Please design the tube at the front of a motorcycle frame in which the steering turns.

- It holds two taper roller bearings, 47 mm outside and 15 mm wide, one flush in each end. A 25 mm stem passes through.
- The fork's yokes stand 182 mm apart. Between them also go a 3 mm spacer at each end and a 12 mm adjusting nut.
- Two 32 mm frame tubes are welded to its rear. Measured up from the lower end, their axes cross its axis at 74 mm and 129 mm. The lower one leaves 56.5 degrees from the downward axis, the upper one 80 degrees from the upward axis.
- In a pothole the lower bearing pushes sideways with 6.8 kN and the upper with 5.5 kN.

It lives in rain and road salt. We need 2,000 a year.

The length follows from the stack: 182 - 3 - 3 - 12 = 164 mm.

I take S355 tube, because it welds readily to the frame. It is 54 mm outside with a 42 mm bore. Each end is bored to 46.98 mm for 15 mm, which gives the bearing's outer ring a light press fit and a 2.5 mm shoulder to sit on. The wall left round the seat is 3.5 mm. Two such walls, 15 mm long, carry 6.8 kN at 65 MPa.

Welding two tubes to one side pulls the piece out of round. The ends are therefore faced and rough bored first, and the seats are bored to size after welding. Powder coat covers the outside. A 0.5 mm chamfer at each outer edge takes off the burr.

The model, in OpenSCAD:

```openscad
// Head tube.

$fn = 96;

EDGE = 0.5;
HEAD_D = 54;
HEAD_BORE = 42;
HEAD_L = 164;
HEAD_BEARING = [25, 34, 47, 15];  // 32005: bore, inner ring, outside, width
HEAD_SEAT = [HEAD_BEARING[2] - 0.02, HEAD_BEARING[3]];  // the middle of N7

eps = 0.01;

module chamfered_cylinder(d, h, c) {
    hull() {
        cylinder(d = d - 2 * c, h = h);
        translate([0, 0, c])
            cylinder(d = d, h = h - 2 * c);
    }
}

module bearing_seat() {
    translate([0, 0, -eps])
        cylinder(d = HEAD_SEAT[0], h = HEAD_SEAT[1] + eps);
}

difference() {
    chamfered_cylinder(HEAD_D, HEAD_L, EDGE);

    translate([0, 0, -eps])
        cylinder(d = HEAD_BORE, h = HEAD_L + 2 * eps);

    translate([0, 0, HEAD_L])
        mirror([0, 0, 1])
            bearing_seat();

    bearing_seat();
}
```
